Under a drone's round arm tube, 63.5 mm outside, two of these hold a motor controller that sits on top of the tube. The controller weighs less than 1 kg and is shaken at up to 38 Hz by the rotor. Its saddle comes down on both sides of the tube and ends in flat feet, 9 mm wide along the tube, which lie 0.5 mm above the level of the tube's axis. Each foot has an upright M4 thread, 9 mm deep, 39.5 mm to the side of that axis. The tube has a thin wall and mustn't be drilled or scratched here. Conditions are rain, sun and farm chemicals. The yearly number is 1,600.

A half-round strap with two ears grips the tube without a hole in it. At 1,600 a year a small mould pays, and glass-filled PA6 is stiff enough to clamp yet softer than the tube.

The band is 3.5 mm thick and 13 mm wide at the ears, narrowing slightly as draft. The ears are 5 mm thick, span 90 mm and have 4.5 mm holes at ±39.5 mm.

The ears' faces lie 0.5 mm below the tube's axis. With the feet 0.5 mm above it, a 1 mm gap stays open, so the screws pull strap and saddle onto the tube and don't just close on each other.

A short rib, 4 mm thick, stands on the crown. The mould opens straight up and down.

CAD program (CadQuery, mm):

```python
"""Controller strap."""

import cadquery as cq

SIDES = (1, -1)
TUBE_D = 63.5
CRADLE_W = 90
POST_W = 12
STRAP_T, STRAP_EAR, STRAP_SCREW_Y, STRAP_GAP = 3.5, 5, 39.5, 0.5
CLEAR = {3: 3.4, 4: 4.5, 5: 5.5, 6: 6.6, 8: 9}

STRAP_HOLES = [(0, side * STRAP_SCREW_Y) for side in SIDES]


def along_tube(r):
    return cq.Workplane("YZ", origin=(0, 0, -STRAP_GAP)).circle(r).extrude(POST_W, both=True)


def strap_form():
    """Drawn with its back up, from the plane of its ears."""
    r = TUBE_D / 2 + STRAP_T
    ears = cq.Workplane("XY").rect(2 * POST_W, CRADLE_W).extrude(STRAP_EAR, taper=2)
    rib = cq.Workplane("XY").workplane(offset=r - 4).rect(4, 22).extrude(9, taper=3)
    sides = cq.Workplane("XY").rect(POST_W + 1, 2 * CRADLE_W).extrude(2 * r, taper=1.5)
    return along_tube(r).union(ears).union(rib).intersect(sides)


strap = strap_form().cut(along_tube(TUBE_D / 2))
holes = cq.Workplane("XY").pushPoints(STRAP_HOLES).circle(CLEAR[4] / 2).extrude(STRAP_EAR)

result = strap.cut(holes)
```
